This is the 550 mm backbone of a module with two belt-driven carriages, 300 a year, fixed to machines by 8 mm T-slot nuts on a 30 mm grid, at its sides and underneath. From its underside and middle plane, it holds two 6 mm hardened guide rods at y ±28, z 66, open outward to rollers; carriages, rollers and wipers fill the space beyond y ±29.6 above z 61.5, and axle heads that beyond y ±33 above z 59. Two 10 mm belts at y ±9.5 return at z 21.1 to 24.9, and at assembly belt clamps 19.3 mm high lie within y ±19 under a carriage ceiling at z 73. A pulley head covers each end, with M6 screws at y ±12, z 14.5 and 45, and 4 mm dowels at y ±23.5, z 30; belt tension presses the heads inward with 1,000 N.

Everything along the length is constant, so I extrude the section in 6063-T6 and machine only the ends. Two ridges carry the rods. Each groove wraps 1 mm past the rod's centre, which leaves a mouth 5.7 mm wide; the rod slides in endwise and the lips are rolled shut on it.

Between the ridges the floor lies at z 53. A clamp lying there reaches 72.3, just under the carriage's ceiling. The shoulders stop at 60.5, 1 mm below the carriage.

The belts return through a closed channel 36 mm wide, from z 20 to 29, which clears their backs by 1.1 mm. Four 5 mm ports are extruded at the M6 positions, so they only need tapping, 18 mm deep. The pulley heads cover the slots' ends, so I widen the slots over the last 19 mm to let nuts in from the side and from below.

The model, in build123d:

```python
"""Beam."""

from build123d import *

BOTH = (-1, 1)
PRESS = 0.02
BEAM_L, BEAM_W, BEAM_H, BEAM_R = 550, 60, 60.5, 2
SLOT_GRID, SLOT_OPEN, SLOT_LIP, SLOT_W, SLOT_SIDE, SLOT_DEPTH = 30, 8.2, 2.2, 16.5, 4.8, 9  # 30-series slot 8
SLOT_Z = (SLOT_GRID / 2, 3 * SLOT_GRID / 2)
GROOVE_Z, GROOVE_W, GROOVE_DEPTH = (30, 57.5), 2, 1.5
ENTRY_L, ENTRY_W, ENTRY_R = 19, 12.5, 3
FOOT_ENTRY_W, FOOT_ENTRY_DEPTH = 17, 3  # the underside slots take plain slot nuts here
RIDGE_IN, RIDGE_OUT, RIDGE_TOP, RIDGE_BEVEL = 20, 29, 72, 2
ROD_D = 6
ROD_Y = 28
ROD_Z = 66
ROD_ENTRY = 0.2  # play of the rods in their grooves, until the lips are rolled shut
TROUGH_Z, WEB = 53, 2.5  # floor under the belts, low enough for a carriage to run over a clamp that lies on it, and the inner walls
CHANNEL_W, CHANNEL_Z = 36, (20, 29)  # return channel
PORT_Y, PORT_Z, PORT_D, PORT_BOSS, PORT_THREAD = 12, (14.5, 45), 5, 5.5, 18  # M6 screw ports
DOWEL_D = 4
DOWEL_Y = 23.5
DOWEL_Z = 30
DOWEL_DEPTH = 7


def span(ends):
    """Middle and length of a range."""
    return (ends[0] + ends[1]) / 2, ends[1] - ends[0]


def slot_outline():
    """A T-slot as (along the face, depth), from one lip to the other."""
    half = [(SLOT_OPEN / 2, 0), (SLOT_OPEN / 2, SLOT_LIP), (SLOT_W / 2, SLOT_LIP), (SLOT_W / 2, SLOT_SIDE), (SLOT_W / 2 - SLOT_DEPTH + SLOT_SIDE, SLOT_DEPTH)]
    return [(-u, d) for u, d in half] + half[::-1]


def beam_section(rolled=True):
    side, wall = BEAM_W / 2, CHANNEL_W / 2
    boss, port, entry = PORT_Y - PORT_BOSS, PORT_Z[1], 0 if rolled else ROD_ENTRY
    with BuildSketch() as section:
        Polygon((0, 0), (side, 0), (side, BEAM_H), (RIDGE_OUT, BEAM_H), (RIDGE_OUT, RIDGE_TOP - RIDGE_BEVEL), (RIDGE_OUT - RIDGE_BEVEL, RIDGE_TOP),
                (RIDGE_IN, RIDGE_TOP), (RIDGE_IN, TROUGH_Z), (0, TROUGH_Z), align=None)
        fillet([v for v in section.vertices() if v.X == side and v.Y == 0], BEAM_R)
        fillet([v for v in section.vertices() if abs(v.X - RIDGE_IN) < 0.01], 0.8)
        Polygon(*[(SLOT_GRID / 2 + u, d) for u, d in slot_outline()[::-1]], align=None, mode=Mode.SUBTRACT)
        for z in SLOT_Z:
            Polygon(*[(side - d, z + u) for u, d in slot_outline()[::-1]], align=None, mode=Mode.SUBTRACT)
        with Locations(*[(side, z) for z in GROOVE_Z]):
            RectangleRounded(2 * GROOVE_DEPTH, GROOVE_W, 0.6, mode=Mode.SUBTRACT)
        RectangleRounded(GROOVE_W, 2 * GROOVE_DEPTH, 0.6, mode=Mode.SUBTRACT)
        with Locations((ROD_Y + entry / 2, ROD_Z)):
            Circle((ROD_D + entry) / 2, mode=Mode.SUBTRACT)
        with Locations(*[(PORT_Y, z) for z in PORT_Z]):
            Circle(PORT_D / 2, mode=Mode.SUBTRACT)
        mirror(about=Plane.YZ)
        # Three chambers, the middle one for the returning belts
        with Locations((0, span(CHANNEL_Z)[0])):
            RectangleRounded(CHANNEL_W, span(CHANNEL_Z)[1], 1.5, mode=Mode.SUBTRACT)
        lower = [(4, 4), (4, 6), (boss, 8.5), (boss, CHANNEL_Z[0] - WEB)]
        upper = [(wall, CHANNEL_Z[1] + WEB), (wall, port - PORT_BOSS), (boss + 3, port - PORT_BOSS), (boss, port - PORT_BOSS + 3), (boss, TROUGH_Z - WEB)]
        for half in (lower, upper):
            with BuildSketch(mode=Mode.SUBTRACT) as chamber:
                Polygon(*half, *[(-y, z) for y, z in half[::-1]], align=None)
                fillet(chamber.vertices(), 1)
    return section.sketch


rolled = True

section = beam_section(rolled)
with BuildPart() as beam:
    with BuildSketch(Plane.YZ):
        add(section)
    extrude(amount=BEAM_L / 2, both=True)
    # The side slots widen at their ends to let roll-in nuts in
    for side in BOTH:
        with BuildSketch(Plane.XZ.offset(side * BEAM_W / 2)):
            with Locations(*[(end * BEAM_L / 2, z) for end in BOTH for z in SLOT_Z]):
                RectangleRounded(2 * ENTRY_L, ENTRY_W, ENTRY_R)
        extrude(amount=-side * SLOT_LIP, mode=Mode.SUBTRACT)
    with BuildSketch():
        with GridLocations(BEAM_L, SLOT_GRID, 2, 2):
            RectangleRounded(2 * ENTRY_L, FOOT_ENTRY_W, ENTRY_R)
    extrude(amount=FOOT_ENTRY_DEPTH, mode=Mode.SUBTRACT)
    for end in BOTH:
        face = Plane((end * BEAM_L / 2, 0, 0), (0, end, 0), (end, 0, 0))
        with Locations(face):
            with Locations(*[(side * PORT_Y, z) for side in BOTH for z in PORT_Z]):
                Hole(3, PORT_THREAD)
            with Locations(*[(side * DOWEL_Y, DOWEL_Z) for side in BOTH]):
                CounterSinkHole((DOWEL_D - PRESS) / 2, DOWEL_D / 2 + 0.3, DOWEL_DEPTH, 90)

result = beam.part
```
